- Front wall of the cover over each end of a moving gantry. It hides the drive and keeps fingers out.
- Datum: x from the machine's middle, z from the seat of the gantry's rails.
- A bent shell is welded behind it: outer faces at x 1125 and z 395, joined by a 20 mm radius; lower edge at z 69.
- An inner wall behind it starts at x 978.
- A bent ledge, 25 mm deep, is welded behind its inner end: outer faces at x 786 and z 197, joined by a 4 mm radius.
- The gantry's casting, to be hidden, starts at x 792, where its lower edge is at z 70. The sheet being cut ends at x 750.
- It passes over fixed bellows, which reach from x 810 to x 1034 and up to z 88, and a side cover at x 1038 to 1040, top at z 65.
- At the right end an energy chain also runs under it, at x 1050 to 1144, top at z 63.
- Other bellows meet the inner wall from the middle, with their hem at z 200.
- It is shaken along the machine, at up to 2.7 g when the drives brake with full force.
- 600 a year.

Everything it passes sets its outline, so a flat laser-cut plate does the job; folds would only take up clearance. It is 2 mm DC01, which welds to the shell and weighs about 1 kg, so 2.7 g loads it with only 28 N.

The upper part follows the shell, with the same 20 mm corner. At x 978 the plate steps down to z 197, 3 mm under the hem of the middle bellows. A toe then runs inward to x 786, with the ledge's 4 mm corner. That hides the casting down to z 90 and stays 36 mm clear of the sheet. Below z 90 the fixed bellows hide the casting only from x 810 on, so under a straight edge a patch 18 mm wide and 20 mm high would show beside them. The toe therefore has a tab from x 786 to 808, which reaches down to the casting's lower edge at z 70 and stays 2 mm clear of the bellows.

Beyond the tab, the lower edge has two heights. Over the fixed bellows it is at z 90, 2 mm above them. Outside x 1036 it drops to z 69, which leaves 4 mm over the side cover and 6 mm over the chain.

Fingers are not yet kept out everywhere. Where no chain runs beneath, as at the left end, the cover is open below from the casting's outer face at x 1060 to the shell's inner face at x 1123. A hand fits through these 63 mm and reaches up behind the plate. No outline of the plate can close that, so the cover needs a sheet floor there, screwed to the casting so that the cover still lifts off. The model below still lacks this floor.

CAD program (CadQuery, mm):

```python
"""End front."""

import cadquery as cq

SHEET = 2
BED_HALF_W = 1040
GIRDER_OUT = BED_HALF_W - SHEET
SKIRT_DIP = 585
Y_RAIL_Z = 520
END_OUT = 1125
END_IN = 978
END_LOW = 90
END_STEP = 197
END_TOP = 395
END_TOE = 786
TOE_OUT = 808  # the toe's tab ends 2 short of the fixed bellows
TOE_LOW = 70  # the casting's lower edge
END_R = 20
END_HEM = SKIRT_DIP + 4 - Y_RAIL_Z  # 4 above the side cover's top, too little for a finger

part = (
    cq.Workplane("XZ")
    .polyline([
        (END_TOE, TOE_LOW),
        (TOE_OUT, TOE_LOW),
        (TOE_OUT, END_LOW),
        (GIRDER_OUT - 2, END_LOW),
        (GIRDER_OUT - 2, END_HEM),
        (END_OUT, END_HEM),
        (END_OUT, END_TOP),
        (END_IN, END_TOP),
        (END_IN, END_STEP),
        (END_TOE, END_STEP),
    ])
    .close()
    .extrude(SHEET / 2, both=True)
)
part = part.edges("|Y").edges(">X").edges(">Z").fillet(END_R)
part = part.edges("|Y").edges("<X").edges(">Z").fillet(2 * SHEET)

result = part
```
